An overhead tube frame holds a patient's harness above a tilting bed, and this part clamps one of the tube's two ends to the slide that raises it. The tube is 35 mm across with 5 mm walls; its axis runs 30 mm outside a 10 mm steel plate, which has two M10 threads level with that axis, 16 mm and 78 mm from the plate's rear edge, and fixed bed tubes pass 40 mm outside the axis as the slide travels. At worst 500 N pulls on this end along the slide's travel, 712 mm in front of the middle of the joint, and two are fitted to each of 60 machines a year.

The joint must take 500 N × 0.712 m = 356 N m, so the tube needs a long seat and bolts far apart. I mill a block of 6061-T6, 60 × 60 × 94 mm, with a 35.4 mm bore that leaves 12 mm of wall at the flats. The bore is cut half way from each end.

Two M10 screws go through block and tube into the plate. At 62 mm apart they share the moment as 356 / 0.062 = 5.7 kN each; with the pull itself that is about 115 MPa of shear in the thread's core.

The block's outer face is only 10 mm from the bed tubes, and an M10 head is 10 mm high, so it would touch them. Counterbores 18 mm wide and 8 mm deep sink the heads and leave 8 mm of clearance. The long edges have a 20 mm radius, and the block is tumbled and anodised.

CAD program (OpenSCAD, mm):

```openscad
// Frame block.

$fn = 96;

CLEAR_10 = 11;  // ISO 273 clearance hole
HOOP_D = 35;
CLAMP_L = 94;
CLAMP_SIZE = 60;
CLAMP_BOLTS = [16, 78];
CLAMP_SINK = 8;
CORNER_R = 20;
SINK_D = 18;

eps = 0.01;
half = CLAMP_SIZE / 2;

module rounded_square(size, r) {
    offset(r = r)
        square(size - 2 * r, center = true);
}

difference() {
    linear_extrude(CLAMP_L)
        rounded_square(CLAMP_SIZE, CORNER_R);

    translate([0, 0, -eps])
        cylinder(d = HOOP_D + 0.4, h = CLAMP_L + 2 * eps);

    for (z = CLAMP_BOLTS) {
        translate([0, 0, z])
            rotate([-90, 0, 0])
                cylinder(d = CLEAR_10, h = 2 * CLAMP_SIZE, center = true);

        // the sunk heads pass the side tubes
        translate([0, half - CLAMP_SINK, z])
            rotate([-90, 0, 0])
                cylinder(d = SINK_D, h = CLAMP_SINK + eps);
    }
}
```
